We need 1,000 rails a year, two per slit valve, one shape for left and right. Each guides a 26 mm roller up 66 mm; the track's end is then the pivot on which the gate rocks shut.

Measure from the middle of the top edge, which meets the base plate. The roller's centre rests 92 mm down and stops 26 mm down. The rail bolts to a cylinder's flank, 100 mm wide, with M6 threads at ±31.5 mm, 10 and 88 down, and 6 mm dowels at ±31.5, 26 down. The roller runs from 1.4 to 13.4 mm off that flank, and the carrier slides past at 14 mm. Its two 8 mm acetal pads, level with the roller's centre and 21 mm to either side, stand out to 13.2 mm and guide it sideways on the rail's face. A cam rises to 104 mm down.

At the stop the roller pushes backward with 3.5 kN while the cam drags it down with 315 N. It must not slip, but may yield 0.2 mm backward. The worst push is 6.0 kN. Life is a million cycles.

A straight track would let the cam drag the roller down and scrub the seal. So the last 2 mm flare by 0.2 mm a side. On that 1:10 slope, 3.5 kN wedges the roller up with 350 N, more than the 315 N pulling it down. Both flanks flare, so the rail fits either side.

The worst push, 6.0 kN on an 11.6 mm line under a 13 mm radius, gives a contact pressure of up to 1.2 GPa. That needs hardened steel: 440C at 58 HRC.

At 100 mm long, the track still holds the resting roller, with 8 mm below its centre, and clears the cam by 4 mm. At 13 mm thick it leaves the carrier 1 mm and its pads 0.2 mm, so the screw heads are sunk. Their seats have R0.5 corners, because sharp ones invite cracks in hardening.

The rail is milled soft, hardened and ground. Track and dowel holes are then wire-cut in one holding, which fixes the pivot to the dowels free of hardening distortion. The track is 26.06 mm wide, for a free-running roller.

The part in OpenSCAD (millimetres):

```openscad
// Guide rail.

$fn = 96;

SCREW = 6;
CLEARANCE = 6.6;
COUNTERBORE = 11;
HEAD_SUNK = 0.5;
DOWEL_SLIP = 6.02;
BOX_H = 302;
LIFT = 66;
PIVOT_Z = 210;
FLARE = 0.2;  // of the rails' ends, on both flanks so that one shape serves left and right
FLARE_L = 2;
ROLLER_D = 26;
TRACK_W = ROLLER_D + 0.06;
RAIL_W = 82;
RAIL_H = 100;
RAIL_T = 13;
ROOT_R = 0.5;
RAIL_STOP = PIVOT_Z + LIFT - BOX_H;
RAIL_SCREWS = [for (y = [-31.5, 31.5], z = [-10, -88]) [y, z]];  // from the base plate
RAIL_DOWELS = [[-31.5, RAIL_STOP], [31.5, RAIL_STOP]];
eps = 0.01;


// A hole down from z = 0.
module sink(d, depth) {
    translate([0, 0, -depth])
        cylinder(d = d, h = depth + eps);
}


// A screw's hole and its head's pocket, down from z = 0, with the pocket's root rounded.
module counterbore(through) {
    r = COUNTERBORE / 2;
    depth = SCREW + HEAD_SUNK;
    sink(CLEARANCE, through);
    rotate_extrude()
        polygon(concat(
            [[0, eps], [0, -depth]],
            [for (a = [-90 : 7.5 : 0])
                [r - ROOT_R + ROOT_R * cos(a), -depth + ROOT_R + ROOT_R * sin(a)]],
            [[r, eps]]
        ));
}


// The roller's track in a rail, open below. Its end is the gate's pivot, and flares:
// the seal's thrust wedges the roller up against it.
module rail_slot(width) {
    offset(r = width / 2)
        polygon([[0, RAIL_STOP - FLARE_L], [FLARE, RAIL_STOP], [-FLARE, RAIL_STOP]]);
    translate([-width / 2, -RAIL_H - 1])
        square([width, RAIL_H + 1 + RAIL_STOP - FLARE_L]);
}


module rail() {
    difference() {
        linear_extrude(RAIL_T)
            difference() {
                translate([-RAIL_W / 2, -RAIL_H])
                    square([RAIL_W, RAIL_H]);
                rail_slot(TRACK_W);
            }
        for (p = RAIL_SCREWS)
            translate([p[0], p[1], RAIL_T])
                counterbore(RAIL_T + eps);
        for (p = RAIL_DOWELS)
            translate([p[0], p[1], RAIL_T])
                sink(DOWEL_SLIP, RAIL_T + eps);
    }
}

rail();
```
